A robot's load deck stands on posts above a laser scanner that looks out between them. This is the post for the two front corners; heights are in mm above the bar that it stands on.
- Below: a 15.9 thick steel bar with a through M12 thread; nothing may come out underneath.
- At 73.5 to 75: a lid with a 30 mm hole round the post.
- At 129.8: underside of the deck frame. A sleeve of 13.26 bore and 25.4 length goes up through it to the deck plate.
- From above: a countersunk M6 x 20 screw through the 4.76 deck pulls deck and sleeve down on to the post.
- Load: 1.5 kN down, and 120 N sideways at the frame in a hard stop.
- It should hide as little of the scanner's view as it can.
- Yearly need: 600.

Sideways load decides here, not weight: 120 N at 130 mm is about 16 N m at the foot. A bare M12 stud would take that in its thread relief. So the post has a broad shoulder that is pulled hard on to the bar. At 30 N m the thread gives roughly 30/(0.2 × 0.012) = 12.5 kN, and the 21 mm shoulder then stays shut up to about 44 N m.

To tighten it, a spanner needs flats. Bright hexagon bar, 22.2 mm across, brings them along over the whole length, passes the lid's hole and casts a narrow shadow. Both ends are turned, and free-cutting steel suits that.

The stud is 15 mm long, so it ends inside the bar. At the top a 12 mm spigot finds the sleeve. It is 25 mm long, 0.4 less than the sleeve, so the deck screw clamps the sleeve on the shoulder and doesn't bottom on the spigot. The M6 thread is 18 mm deep for a screw that enters about 15.

The model, in CadQuery:

```python
"""Front post."""

import math

import cadquery as cq

HEAVY = 4.76  # 3/16 inch
PITCH = {3: 0.5, 4: 0.7, 5: 0.8, 6: 1, 8: 1.25, 12: 1.75}
DECK_Z = 300
UNDER_DECK = DECK_Z - HEAVY
POST_AF, SPIGOT_D = 22.225, 12  # 7/8 inch bright hexagon bar
POST_THREAD, POST_STUD, POST_RELIEF, POST_RELIEF_W = 12, 15, 9.4, 3.15  # the threaded foot
BEAM_TOP = 140
TUBE = 25.4
FRONT_POST_L = UNDER_DECK - TUBE - BEAM_TOP  # from shoulder to shoulder
SPIGOT_L, POST_TAP = 25, 18


def turned(profile):
    """Round piece from its half section (radius, z)."""
    return cq.Workplane("XZ").polyline(profile).close().revolve(360, (0, 0, 0), (0, 1, 0))


def tapped(places, d, depth):
    """A blind thread below each current place, drilled three pitches deeper."""
    return places.cboreHole(d - PITCH[d], d, depth, depth + 3 * PITCH[d])


length = FRONT_POST_L

r, t, g, s, top = POST_AF / 2 - 0.5, POST_THREAD / 2, POST_RELIEF / 2, SPIGOT_D / 2, length + SPIGOT_L
post = turned([(0, -POST_STUD), (t - 1.2, -POST_STUD), (t, 1.2 - POST_STUD), (t, -POST_RELIEF_W), (g, -POST_RELIEF_W), (g, 0), (r, 0), (r + 3, 3),
               (r + 3, length - 3), (r, length), (s, length), (s, top - 1), (s - 1, top), (0, top)])
bar = cq.Workplane("XY").polygon(6, POST_AF / math.cos(math.pi / 6)).extrude(top, both=True)
post = post.intersect(bar)
post = tapped(post.faces(">Z").workplane(), 6, POST_TAP)

result = post
```
